Each jaw of our gripper swings on a 16 mm axle between two blocks. This is the right-hand one.

Datum is the axle's centre on the block's inner face. X points away from the gripper's middle.
- The axle enters the block by 14 mm. It is pressed into the left-hand block and stands still; the jaw turns on it with bushes of its own.
- A 20 mm guide rod carries the block. It runs along X, level with the axle and 31 mm outboard of the inner face. It ends at X = −14 and has an M8 thread, 20 deep, in its end.
- On top, 49 mm above the axle, sits a cross-piece on two M6 screws at X = 17 and 37, 9 mm outboard. It covers X = 7 to 47.
- A moving crosshead stops at X = −44.

When the jaw locks, the cross-piece pulls up with 2.35 kN and the axle presses down equally. The jaw also pushes outward with 450 N. Coolant mist. 600 a year, two in each gripper.

The two big forces are equal but act 27 mm apart. The block joins axle and cross-piece with solid metal, and passes the couple, 2,350 × 27 = 63,000 Nmm, on to the rod. I mill it from 6061 bar, 90 by 76 by 46 mm, and anodise it. It starts at X = −30, 14 mm clear of the crosshead.

The axle's hole is blind. The axle doesn't turn in it, and the pressure there is only 2,350 / (16 × 14) = 10.5 MPa, so it needs no bush. Going right through would cut into the way of the rod's screw. As it is, more than 5 mm of metal remain between the two.

The rod enters a 20 H7 seat 16 mm deep, and an M8 screw along X draws the block onto it. The screw's head is sunk 58 mm from the outer end. That leaves 16 mm of metal under it, so an ordinary M8x30 reaches 14 mm into the rod.

On top, the two M6 threads are 18 mm deep and take 1.2 kN each.

The model, in OpenSCAD:

```openscad
// Right pivot block. X counts from the gripper's middle, Y is up and Z runs outboard; the brief's datum lies at (290, -105, 0).

$fn = 96;
eps = 0.01;

LEAD_IN = 0.5;
PITCH = 1;         // M6
TAP_DRILL = 5;     // M6
CLEAR = 9;         // M8
CAP_HEAD = 13;     // M8
DRILL_POINT = 140;
RUN_OUT = 3;

FRAME_FLOOR = -132;
GUIDE_Y = 62;
GUIDE_Z = -105;
GUIDE_D = 20;
GUIDE_END = 276;
BLOCK_FROM = 260;
BLOCK_TO = 350;
BLOCK_IN = 31;
BLOCK_T = 46;
BLOCK_R = 6;
JAW_PIVOT = [290, GUIDE_Z];
AXLE_D = 16;
AXLE_DEPTH = 15;
BLOCK_TOP = -56;
BLOCK_SUNK = 58;
BRIDGE_AT = 317;
BRIDGE_PITCH = [20, 80];
BRIDGE_D = 6;
BRIDGE_DEPTH = 18;

rod_z = GUIDE_Y - BLOCK_IN;
bridge_z = BRIDGE_PITCH[1] / 2 - BLOCK_IN;

function drill_tip(d) = d / 2 / tan(DRILL_POINT / 2);

// Each cutter has its face at z = 0 and goes down from there.

module pilot_and_bore(d, depth, pilot_d, pilot_depth)
    rotate_extrude()
        polygon([
            [0, -pilot_depth - drill_tip(pilot_d)],
            [pilot_d / 2, -pilot_depth],
            [pilot_d / 2, -depth],
            [d / 2, -depth],
            [d / 2, eps],
            [0, eps]
        ]);

module reamed(d, depth)
    pilot_and_bore(d, depth, d - 0.2, depth + 1);

module tapped(d, depth)
    pilot_and_bore(d, depth, TAP_DRILL, depth + RUN_OUT * PITCH);

module seat(d, depth)
    rotate_extrude()
        polygon([
            [0, -depth],
            [d / 2, -depth],
            [d / 2, -LEAD_IN],
            [d / 2 + LEAD_IN, 0],
            [d / 2 + LEAD_IN, eps],
            [0, eps]
        ]);

module cap_hole(through, sunk) {
    // screw holes
    translate([0, 0, -through - 1])
        cylinder(d = CLEAR, h = through + 1);
    // screw heads
    translate([0, 0, -sunk])
        cylinder(d = CAP_HEAD + 1.5, h = sunk + eps);
}

module blank()
    linear_extrude(BLOCK_T)
        offset(r = BLOCK_R) offset(delta = -BLOCK_R)
            translate([BLOCK_FROM, FRAME_FLOOR])
                square([BLOCK_TO - BLOCK_FROM, BLOCK_TOP - FRAME_FLOOR]);

difference() {
    blank();

    // jaw axle
    translate([JAW_PIVOT[0], JAW_PIVOT[1], 0])
        rotate([180, 0, 0])
            reamed(AXLE_D, AXLE_DEPTH);

    // guide rod
    translate([BLOCK_FROM, GUIDE_Z, rod_z])
        rotate([0, -90, 0])
            seat(GUIDE_D, GUIDE_END - BLOCK_FROM);

    translate([BLOCK_TO, GUIDE_Z, rod_z])
        rotate([0, 90, 0])
            cap_hole(BLOCK_TO - GUIDE_END, BLOCK_SUNK);

    // bridge screws
    for (u = [-1, 1])
        translate([BRIDGE_AT + u * BRIDGE_PITCH[0] / 2, BLOCK_TOP, bridge_z])
            rotate([-90, 0, 0])
                tapped(BRIDGE_D, BRIDGE_DEPTH);
}
```
